Turns the ball of a 1 inch ball valve by a handle. All distances are outward from the ball's centre.

The ball is 38 across. Its slot is 5.5 wide with its floor at 15, and lies across the ball's bore. The valve body has a 10 mm hole, with a thrust washer inside it, 14.4 across, inner face at 21, in a 14.8 pocket. Packing with a 9.86 bore grips from 24 to 27.5; the gland ends at 38.8. The handle, 3.04 thick, lies from 39 to 42; its hole is 10.1 with flats 7.1 apart, which run along the handle. The handle lies along the pipe when the valve is open. An M8 nut, 9.2 high, holds it.

Pressure, up to 20.7 bar, must never blow this part out, even with the gland off. The body's open end is 38.5 across. Allow 5 N·m of torque. The ball must stay free to shift along the pipe when shut. 120,000 a year, two per product.

To be safe from blow-out the stem goes in from inside and has a collar wider than its hole. At 36.2 mm long it passes the 38.5 mouth upright. The collar is 14 mm across and 1.7 thick; 20.7 bar pushes with 162 N, about 3 MPa of shear at its root.

It is turned from brass C360 bar, since it is all diameters and flats. The shank is 9.92 mm, smooth where the packing grips.

Below the collar two flats leave a tang 5 mm thick. When the valve is shut the tang points along the pipe, so the ball slides along it on to its seat. The tang is the weakest section in torsion: 5 N·m gives about 55 MPa.

At the top, flats 7 mm apart drive the handle, and the shoulder where they start carries it. The shank ends 0.5 mm below the handle's upper face, so the M8 nut clamps the handle and not the stem.

The model, in CadQuery:

```python
"""Valve stem."""

import cadquery as cq

M8 = (8, 1.25)
SLOT_OUT = 15
STEM_D, STEM_PLAY, TANG_W, COLLAR_D, COLLAR_OUT = 10, 0.08, 5, 14, 19.3
THRUST_OUT = 22
THRUST_T = 1
HANDLE_OUT, STEM_OUT = 39, 51.5
STEM_FLATS = 7
STEM_RELIEF = (6.4, 2)
HANDLE_T = 3.04


def flats(across, low, high):
    """What two flats take off a stem."""
    return (
        cq.Workplane("XY", origin=(0, 0, low))
        .pushPoints([(0, across / 2 + 5), (0, -across / 2 - 5)])
        .rect(20, 10)
        .extrude(high - low)
    )


STEM_R, SHANK_OUT = (STEM_D - STEM_PLAY) / 2, HANDLE_OUT + HANDLE_T - 0.5
VALVE_STEM = [
    (M8[0] / 2 - 0.8, STEM_OUT), (M8[0] / 2, STEM_OUT - 0.8), (M8[0] / 2, SHANK_OUT), (STEM_R - 0.2, SHANK_OUT), (STEM_R, SHANK_OUT - 0.2),
    (STEM_R, THRUST_OUT - THRUST_T), (COLLAR_D / 2, THRUST_OUT - THRUST_T), (COLLAR_D / 2, SLOT_OUT + 0.3)]

relief = (
    cq.Workplane("XY", origin=(0, 0, SHANK_OUT))
    .circle(COLLAR_D / 2)
    .circle(STEM_RELIEF[0] / 2)
    .extrude(STEM_RELIEF[1])
)

stem = (
    cq.Workplane("XZ")
    .polyline([(0, STEM_OUT), *VALVE_STEM, (0, VALVE_STEM[-1][1])])
    .close()
    .revolve(360, (0, 0, 0), (0, 1, 0))
    .cut(relief)
    .cut(flats(STEM_FLATS, HANDLE_OUT, STEM_OUT))
    .cut(flats(TANG_W, SLOT_OUT, COLLAR_OUT).rotate((0, 0, 0), (0, 0, 1), 90))
)

result = stem
```
